- Carries one side of a stage's carriage on 5 mm balls and leads them back to the start of their row.
- Datum: side of the fixed base (y 0), plane of the balls (z 0), mid-length (x 0).
- Table above, underside at z 10: ten M3 threads at y 8.3, pitch 14, and 3 mm dowels at x ±42, y 8.3, standing out 5 mm. The table's side is at y 17.5; stay inside it.
- A hardened strip, 10 high, 5 thick, 155.9 long, is pressed in with its face at y 1. The balls push it outward with about 0.9 kN, and with up to 4.9 kN in a runaway.
- Loaded row at y 0.5, return row at y 13.5.
- A plastic cap on each end, at x ±78: M2.5 screws at y 9.25, z ±6.8; 2 mm pegs at y 14.5, z ±6.8.
- Set parallel to its twin within 0.004 mm at assembly.
- Greased from outside through a 3 x 4 mm nipple.
- 800 a year.

Strip, screws and return row share 16.3 mm of width. The screw holes keep 0.6 mm to the strip's slot and 0.7 mm to the 5.6 mm return bore, and 1 mm remains outside the bore. Walls that thin call for steel, so I mill C45 bright bar.

- The bar is 156 x 20 mm and ends 0.2 mm inside the table's side.
- The bore is drilled from both ends. The strip's slot is ground last.
- One dowel has a reamed hole. The other has a slot 3.1 mm wide, which lets the bar swing 0.05 mm either way until it gauges parallel. The ten screws, of class 12.9, then hold it: 10 × 4 kN × 0.15 = 6 kN against 4.9 kN.
- Screw heads sink 3.5 mm into the underside.
- The nipple sits at z −5, below the bore. A 2.5 mm duct takes grease up into the bore, beside the line on which the balls roll.

The model, in build123d:

```python
"""Guide bar. The slot takes a length of raceway, in which the balls carry the load; they run back through the bore."""

import math
from collections import namedtuple
from build123d import *

PITCH = {2.5: 0.45, 3: 0.5, 4: 0.7, 5: 0.8, 6: 1, 8: 1, 12: 1}
CLEAR = {2.5: 2.7, 3: 3.4, 4: 4.3, 5: 5.5}
MOUTH, DRILL_POINT, REAM_STOCK = 0.3, 140, 0.2
Tapped = namedtuple("Tapped", "d depth")
Reamed = namedtuple("Reamed", "d depth")
Sunk = namedtuple("Sunk", "d head_d head_depth")
DOWEL_FLOAT, DOWEL_PLAY = 1, 0.02  # along the slot, and across it
Slotted = namedtuple("Slotted", "d depth along play", defaults=[DOWEL_PLAY])
WIDTH = 115
SIDE = WIDTH / 2
TABLE_L = 190
TABLE_W = 150
FLANK = TABLE_W / 2
BAR_H = 20
BAR_IN = 1
BAR_SETBACK = 0.2
BAR_OUT = FLANK - SIDE - BAR_SETBACK
RACE_H = 10
BAR_RACE_T = 5
BAR_RACE_TIGHT = 0.03
ROW_Y, TURN_R, RETURN_D = BAR_IN / 2, 6.5, 5.6
RETURN_Y = ROW_Y + 2 * TURN_R
SCRAPER_T = 1
COLLAR_L = 16
BAR_L = TABLE_L - 2 * (COLLAR_L + SCRAPER_T)
CAP_SCREW_Y, CAP_SCREW_Z, CAP_TAP, CAP_TAP_MOUTH = 9.25, 6.8, Tapped(2.5, 5), 0.1
PEG_Y = 14.5
PEG_D = 2
PEG_PLAY = 0.2
PEG_HOLE_DEPTH = 3
BAR_SCREW_XS, BAR_SCREW_Y = [(k - 4.5) * 14 for k in range(10)], 8.3
BAR_SCREW_HOLE = Sunk(CLEAR[3], 6.2, 3.5)
BAR_DOWEL_XS, BAR_DOWEL_HOLE = (-42, 42), Reamed(3, 5.5)
BAR_DOWEL_SLOT = Slotted(*BAR_DOWEL_HOLE, (1, 0, 0), play=0.1)
OIL_Z = -5
NIPPLE_HOLE = Reamed(3, 4)
DUCT_D, DUCT_Y = 2.5, 12.2  # from the nipple up into the return bore, beside the balls' track; it admits a deburring tool, and the table closes its top
HANGING = (Align.CENTER, Align.CENTER, Align.MAX)


def pilot(hole):
    """Diameter and full depth of the drill that goes before a tap or a reamer."""
    if isinstance(hole, Tapped):
        return round(hole.d - PITCH[hole.d] + 0.001, 1 if hole.d > 3 else 2), hole.depth and hole.depth + 2 * PITCH[hole.d]
    return hole.d - REAM_STOCK, hole.depth + 1


def point_length(d):
    return d / 2 / math.tan(math.radians(DRILL_POINT / 2))


def turned(outline):
    """A solid about z from its (radius, z) outline."""
    with BuildPart(mode=Mode.PRIVATE) as part:
        with BuildSketch(Plane.XZ):
            Polygon(*outline, align=None)
        revolve(axis=Axis.Z)
    return part.part


def sink(hole, plane, places, through=None, mouth=MOUTH):
    """Cuts a hole feature into the part being built, against the plane's normal."""
    r = hole.d / 2
    if isinstance(hole, Sunk):
        outline = [(hole.head_d / 2 + mouth, 0), (hole.head_d / 2, -mouth), (hole.head_d / 2, -hole.head_depth), (r, -hole.head_depth), (r, -through), (0, -through)]
    elif hole.depth is None:
        outline = [(r + mouth, 0), (r, -mouth), (r, -through), (0, -through)]
    else:
        d, depth = pilot(hole)
        outline = [(r + mouth, 0), (r, -mouth), (r, -hole.depth), (d / 2, -hole.depth), (d / 2, -depth), (0, -depth - point_length(d))]
    cutter = turned([(0, 0), *outline])
    with Locations(*[Plane(origin=place, z_dir=plane.z_dir) for place in places]):
        add(cutter, mode=Mode.SUBTRACT)


def dowel_slot(slot, plane, place):
    """Cuts a dowel's slot, with its lead-in, into the part being built, against the plane's normal."""
    width = slot.d + slot.play
    with BuildPart(mode=Mode.PRIVATE) as cutter:
        with BuildSketch():
            SlotCenterToCenter(DOWEL_FLOAT, width)
        extrude(amount=-slot.depth)
        with BuildSketch():
            SlotCenterToCenter(DOWEL_FLOAT, width + 2 * MOUTH)
        extrude(amount=-MOUTH, taper=45)
    with Locations(Plane(origin=place, x_dir=slot.along, z_dir=plane.z_dir)):
        add(cutter.part, mode=Mode.SUBTRACT)


def drill(d, plane, places, depth):
    """Cuts plain holes into the part being built, against the plane's normal."""
    with Locations(*[Plane(origin=place, z_dir=plane.z_dir) for place in places]):
        Cylinder(d / 2, depth, align=HANGING, mode=Mode.SUBTRACT)


TOP = Plane.XY
UNDER = Plane.YX
RIGHT = Plane.YZ
LEFT = Plane.ZY
FAR = Plane.ZX

with BuildPart() as bar:
    with Locations((0, BAR_IN, 0)):
        Box(BAR_L, BAR_OUT - BAR_IN, BAR_H, align=(Align.CENTER, Align.MIN, Align.CENTER))
        Box(BAR_L, BAR_RACE_T, RACE_H - BAR_RACE_TIGHT, align=(Align.CENTER, Align.MIN, Align.CENTER), mode=Mode.SUBTRACT)
    chamfer(bar.edges().filter_by(Axis.X).group_by(Axis.Y)[-1], MOUTH)
    drill(RETURN_D, RIGHT, [(BAR_L / 2, RETURN_Y, 0)], BAR_L)
    sink(NIPPLE_HOLE, FAR, [(0, BAR_OUT, OIL_Z)])
    drill(DUCT_D, TOP, [(0, DUCT_Y, BAR_H / 2)], BAR_H / 2 - OIL_Z)
    with Locations((0, DUCT_Y, OIL_Z)):
        Cone(0, DUCT_D / 2, point_length(DUCT_D), align=HANGING, mode=Mode.SUBTRACT)
    sink(BAR_SCREW_HOLE, UNDER, [(x, BAR_SCREW_Y, -BAR_H / 2) for x in BAR_SCREW_XS], through=BAR_H)
    sink(BAR_DOWEL_HOLE, TOP, [(BAR_DOWEL_XS[0], BAR_SCREW_Y, BAR_H / 2)])
    dowel_slot(BAR_DOWEL_SLOT, TOP, (BAR_DOWEL_XS[1], BAR_SCREW_Y, BAR_H / 2))
    for end, x in ((LEFT, -BAR_L / 2), (RIGHT, BAR_L / 2)):
        sink(CAP_TAP, end, [(x, CAP_SCREW_Y, s * CAP_SCREW_Z) for s in (-1, 1)], mouth=CAP_TAP_MOUTH)
        drill(PEG_D + PEG_PLAY, end, [(x, PEG_Y, s * CAP_SCREW_Z) for s in (-1, 1)], PEG_HOLE_DEPTH)

result = bar.part
```
